- Joins the moving end of a protective bellows to a vertical shaft that also turns, so that the bellows is not twisted.
- Datum: the ring's end face away from the bellows.
- Bearing: sealed 6805 (25 × 37 × 7), its outer face level with the datum. It is slipped in and held by retaining compound.
- A tube 28 mm across stands on the bearing's inner race, passes through the part and turns with the shaft.
- Bellows cuff: 72 mm bore, about 12 mm long, drawn tight by an 8 mm wide clip.
- Motion: 300 mm of stroke at up to 1.2 m/s. The bellows pushes and pulls with less than 50 N (estimate).
- Coolant mist outside.
- 1,000 a year, two in each product.

One diameter fits the bearing and one fits the cuff, and both are round, so the ring is turned from 6061-T6 bar. Bare aluminium stands the mist, and the ring stays light on a fast axis.

The outside is 72 mm over the cuff's length, and the whole ring is 14 mm high. At the datum end a lip 2 mm high and 2 mm thick stops the cuff from sliding off when the closing bellows pushes it that way. The other edge is chamfered, so the cuff goes on easily.

The bearing's seat is 7 mm deep and 37.04 mm across; the 0.04 mm is the compound's gap. Over 37π × 7 = 814 mm² of bond, 50 N is only 0.06 MPa. Behind the seat the bore narrows to 33 mm. That leaves a 2 mm step for the outer race, and 2.5 mm of air round the turning tube.

CAD program (FreeCAD, mm):

```python
"""Bellows ring. Carries a bellows' moving cuff on a sealed bearing, which goes in at z = 0 with retaining compound."""

import FreeCAD as App
import Part
from FreeCAD import Vector

LEAD_IN = 0.5
BEARING_6805_OUTER = 37
BEARING_6805_WIDTH = 7
RING_D = 72
RING_H = 14
RING_LIP = 2
GLUE_GAP = 0.04


def turned(*profile):
    """A profile of (radius, z) revolved about z."""
    points = [Vector(x, 0, z) for x, z in profile]
    face = Part.Face(Part.makePolygon(points + points[:1]))
    return face.revolve(Vector(0, 0, 0), Vector(0, 0, 1), 360)


r = RING_D / 2
seat_r = (BEARING_6805_OUTER + GLUE_GAP) / 2
hole_r = (BEARING_6805_OUTER - 4) / 2

result = turned(
    (seat_r + LEAD_IN, 0),
    (r + RING_LIP, 0),
    (r + RING_LIP, RING_LIP),
    (r, RING_LIP),
    (r, RING_H - LEAD_IN),
    (r - LEAD_IN, RING_H),
    (hole_r, RING_H),
    (hole_r, BEARING_6805_WIDTH),
    (seat_r, BEARING_6805_WIDTH),
    (seat_r, LEAD_IN),
)
Part.show(result)
```
